Design the seal between a blower and the duct that it draws from. The datum is their common axis.

The duct's top has a 30 mm hole and is flat out to 23.8 mm on both sides, but only to 20.8 mm at the rear, where a 3 mm rounding begins. The blower's underside lies 3 mm above it, also flat, with a 30 mm inlet. The blower stands on its own three rubber feet, is held down on them by shoulder screws, which keep the 3 mm gap against the seal's push, and turns at 15,000 rpm, so the seal must not carry its hum into the duct, nor take its weight. Suction reaches 1,500 Pa; the air has passed a filter. The blower is lowered on from above, after the seal is in place. One per robot, 50,000 robots a year.

Foam rather than solid rubber: it closes the gap with a light touch, and the blower can shake on its feet without driving the duct.

I choose a ring 4.5 mm thick, which the 3 mm gap squeezes by a third. That leaves enough spring to follow the blower when its feet give. The hole is 31 mm, 0.5 mm clear of both openings all round, so a ring laid slightly off centre doesn't hang in the air stream. At 44 mm outside it is 6.5 mm wide, wider than it is tall, so it squashes rather than folds over. At the rear it hangs 1.2 mm over the rounding, which has dropped only 0.25 mm there, so the foam still touches.

It is die cut from adhesive-backed sheet and stuck to the duct, ready for the blower to come down on it.

The part in build123d (millimetres):

```python
"""Fan gasket."""

from build123d import *

FAN_INLET = 30


def at(x=0, y=0, z=0, turn=0, flip=False):
    """A place, turned about z; flip stands the piece on its head."""
    return Location((x, y, z), (0, 0, turn)) * Rotation(180 * flip, 0, 0)


def polygon(*corners):
    """A corner is (x, y), or (x, y, r) if it is rounded."""
    with BuildSketch() as outline:
        Polygon(*[corner[:2] for corner in corners], align=None)
        for x, y, r in [corner for corner in corners if len(corner) == 3]:
            fillet(outline.vertices().sort_by_distance((x, y, 0))[0], r)
    return outline.face()


def turned(*section, mode=Mode.ADD, centre=(0, 0), sweep=360, start=0):
    """Revolves a section of (radius, z) corners about an upright axis."""
    return revolve(at(*centre, turn=start) * (Plane.XZ * polygon(*section)), Axis((*centre, 0), (0, 0, 1)), sweep, mode=mode)


def tube(inside, outside, z0, z1, mode=Mode.ADD, centre=(0, 0)):
    return turned((inside / 2, z0), (outside / 2, z0), (outside / 2, z1), (inside / 2, z1), mode=mode, centre=centre)


inside = FAN_INLET + 1
outside = FAN_INLET + 14
thickness = 4.5

with BuildPart() as ring:
    tube(inside, outside, 0, thickness)

result = ring.part
```
